An encoder ring has to sit true on the end of a motor shaft. Datum is the face that the ring rests on; positive points to the sensor.

The ring is 33.5 mm outside, 20.6 mm inside and 1.5 mm thick. A sensor chip lies 0.5 mm beyond it, and that gap must be set at assembly by moving the part up to 0.4 mm either way on the shaft. The steel shaft is 23.46 mm across and ends at -0.4 mm. It turns at 3,480 rpm and gets as warm as the motor. It is hollow, 21.4 mm inside, and a 20 mm cable tube stands out through its end.

A fixed brake body begins at -2.1 mm, with a 31 mm bore round the shaft. Above it the part has a 43 mm opening to turn in. The part must come off again for repair. Quantity: 1,500 a year.

The gap is set by position, so nothing here can rest on a shoulder. The hub slides on the shaft with 0.04 mm of play and is bonded once a gauge has set it. The bond is a weak retaining compound, because a strong one would hold against any puller that fits here. Steel C45 grows with the steel shaft, so heat doesn't open the bond.

A collar, 26 mm across, reaches down to -5.2 mm and gives 4.8 mm of bond on the shaft. It stays 2.5 mm clear of the brake's bore. The flange is 1.2 mm thick, which leaves 0.9 mm above the brake: enough for the 0.4 mm of setting, which at its lowest leaves 0.5 mm for a puller's claws, so they must be 0.4 mm thin. The ring covers the end of the shaft, so for repair it is prised off first and renewed. The puller then presses on the shaft through a sleeve, 21 mm inside and 23 mm outside, that goes over the cable tube.

The recess for the ring is 33.54 mm across. Its rim is 0.8 mm high, so it ends 0.7 mm below the ring's face and can't touch the chip. Bore and recess are turned in one chucking, because the ring's runout shows up as an angle error.

The part in FreeCAD (millimetres):

```python
"""Motor code hub."""

import FreeCAD as App
import Part
from FreeCAD import Vector

SEAM = 0.2  # edge break at each seam
LEAD = 0.3  # lead-in of seats and spigots
FIT = 0.04  # play of the ring in its recess, added to the recess
HUB_BORE = 23.5
CODE_D = 33.5
CODE_FLANGE_T = 1.2
CODE_HUB_D, CODE_RIM_H, CODE_COLLAR_L = 35.2, 0.8, 4


def corners(section):
    """A section's (diameter, z[, chamfer]) corners as (radius, z) points, with the chamfers cut."""
    plain = [Vector(p[0] / 2, 0, p[1]) for p in section]
    points = []
    for k, (corner, here) in enumerate(zip(section, plain)):
        sides = (plain[k - 1], plain[(k + 1) % len(plain)])
        points += [here + (side - here).normalize() * corner[2] for side in sides] if len(corner) > 2 else [here]
    return points


def half_section(section):
    points = corners(section)
    return Part.Face(Part.makePolygon(points + points[:1]))


def code_hub_section(bore, collar_d, length):
    """Datum: the floor of the code ring's recess. A puller grips behind the flange."""
    return [(bore, -length, SEAM), (collar_d, -length, SEAM), (collar_d, -CODE_FLANGE_T), (CODE_HUB_D, -CODE_FLANGE_T, SEAM),
            (CODE_HUB_D, CODE_RIM_H, SEAM), (CODE_D + FIT, CODE_RIM_H, SEAM), (CODE_D + FIT, 0), (bore, 0, LEAD)]


MOTOR_CODE_HUB_SECTION = code_hub_section(HUB_BORE, HUB_BORE + 2.5, CODE_FLANGE_T + CODE_COLLAR_L)
section = MOTOR_CODE_HUB_SECTION

result = half_section(section).revolve(Vector(0, 0, 0), Vector(0, 0, 1), 360)
Part.show(result)
```
